- Carries a satellite receiver behind a drone's tail, facing the sky, with its angle set by hand.
- Datum: the hinge axis, x across, y rearward, z up.
- Hinge: two ears of the tail with inner faces 27 mm apart. They reach 4 mm behind the axis and 5.2 mm above it. Ahead of the tray stands the tail's wall, 9.5 mm before the axis and up to 10.2 mm above it; from there the tail slopes up and forward, and carries an antenna that slants rearward over the tray. An M2.5 screw comes through each ear from outside, and must survive repeated tightening.
- Receiver: 25 × 25 mm and 8 mm high; the upper 3 mm is a ceramic patch, 24.4 mm square, that needs an open view upward. Its lead leaves forward.
- It must go in and out without tools once its tape is freed.
- Outdoors, with vibration from the rotors.
- 1,000 a year.

A tray with lips above, an open front and holes from both sides would need a mould with several slides. At 1,000 a year I print it in nylon powder, which needs no tool.

The receiver slides in from the front, where its lead comes out. With the tray on the drone, the tail stops it after 6 or 7 mm, and it must slide 13 mm to clear the side lips. So the drone is lifted and the tray swung back by hand, rear edge down, to about 60° from level; then the receiver slides those 13 mm and lifts out. Its lead needs some 25 mm of slack for this: 12 for the swing and the slide, the rest for the lift over the side walls. The pocket is 25.5 mm wide. Two side lips and one at the rear hang 0.2 mm above the patch and overlap the receiver by about 1 mm, so the tray itself hides hardly any of the patch. The antenna's stem, 3.4 to 6 mm thick, does cross above it and covers nearly a fifth of it from straight above; satellite reception has still to be tried with that antenna fitted and transmitting.

The floor lies 7.5 mm above the hinge, which lifts the tray over the ears. There it can be 29 mm wide, with side walls of 1.75 mm. Below, the body is cut back to 27 mm to sit between the ears, and the screws clamp them against it to hold the angle.

Threads in nylon would wear, so 3.5 mm holes take threaded metal inserts. The underside is hollow between them to save weight.

The part in build123d (millimetres):

```python
"""Satellite holder. An open-fronted tray about its hinge; the receiver slides in under three lips."""

from build123d import *

TAIL_W = 31
TAIL_WALL = 2
HOLDER_W = 29
HOLDER_FRONT = -4
HOLDER_FLOOR = 7.5
GPS_W = 25
GPS_T = 8
INSERT_D, INSERT_L = 3.5, 4
LOW = (Align.CENTER, Align.CENTER, Align.MIN)
HIGH = (Align.CENTER, Align.CENTER, Align.MAX)


def outline(corners, radius=0):
    """A polygon with round corners; a corner's third number is its own radius."""
    corners = [c for k, c in enumerate(corners) if c[:2] != corners[k - 1][:2]]
    if sum(a[0] * b[1] - a[1] * b[0] for a, b in zip(corners, corners[1:] + corners[:1])) < 0:
        corners = corners[::-1]
    with BuildSketch() as shape:
        Polygon(*[c[:2] for c in corners], align=None)
        for x, y, *own in corners:
            if size := own[0] if own else radius:
                fillet(shape.vertices().sort_by_distance((x, y, 0))[0], size)
    return shape.sketch


rear, top = HOLDER_FRONT + GPS_W + 3.5, HOLDER_FLOOR + GPS_T
ears = TAIL_W / 2 - TAIL_WALL
profile = [(HOLDER_FRONT, -2), (-2, -4), (4, -4), (6, -2), (16.5, -2), (rear - 0.5, 6), (rear, top + 2), (6.3, top + 1.5), (3, top + 5.5), (HOLDER_FRONT + 1, top + 5.5), (HOLDER_FRONT, top + 3)]
with BuildPart() as holder:
    extrude(Plane.YZ * outline(profile), HOLDER_W / 2, both=True)
    with Locations((0, HOLDER_FRONT, HOLDER_FLOOR)):
        Box(GPS_W + 0.5, 2 * (GPS_W + 1.8), 2 * GPS_T, align=LOW, mode=Mode.SUBTRACT)
    with Locations((0, 0, HOLDER_FLOOR - 1.6)):
        Box(2 * (ears - INSERT_L - 1.6), 4 * rear, 2 * GPS_T, align=HIGH, mode=Mode.SUBTRACT)
        with Locations((0, 5 + rear / 2)):
            Box(GPS_W + 0.5, rear, 2 * GPS_T, align=HIGH, mode=Mode.SUBTRACT)
    with BuildSketch(Plane.XY.offset(top + 0.2)):
        with Locations((0, 13)), GridLocations(GPS_W + 1.2, 0, 2, 1):
            Rectangle(2.8, 6)
        with Locations((0, rear - 1.5)):
            Rectangle(10, 2.8)
    extrude(amount=2.8)
    chamfer(holder.edges().filter_by_position(Axis.Z, top + 2.9, top + 3.1).filter_by(lambda edge: edge.center().Y > 8), 0.9)
    for side in (1, -1):
        with Locations((side * (ears + 1), -1, 0)):
            Box(2, 12, 13, mode=Mode.SUBTRACT)
        with Locations(Plane((side * ears, 0, 0), z_dir=(side, 0, 0))):
            Hole(INSERT_D / 2, INSERT_L + 2)

result = holder.part
```
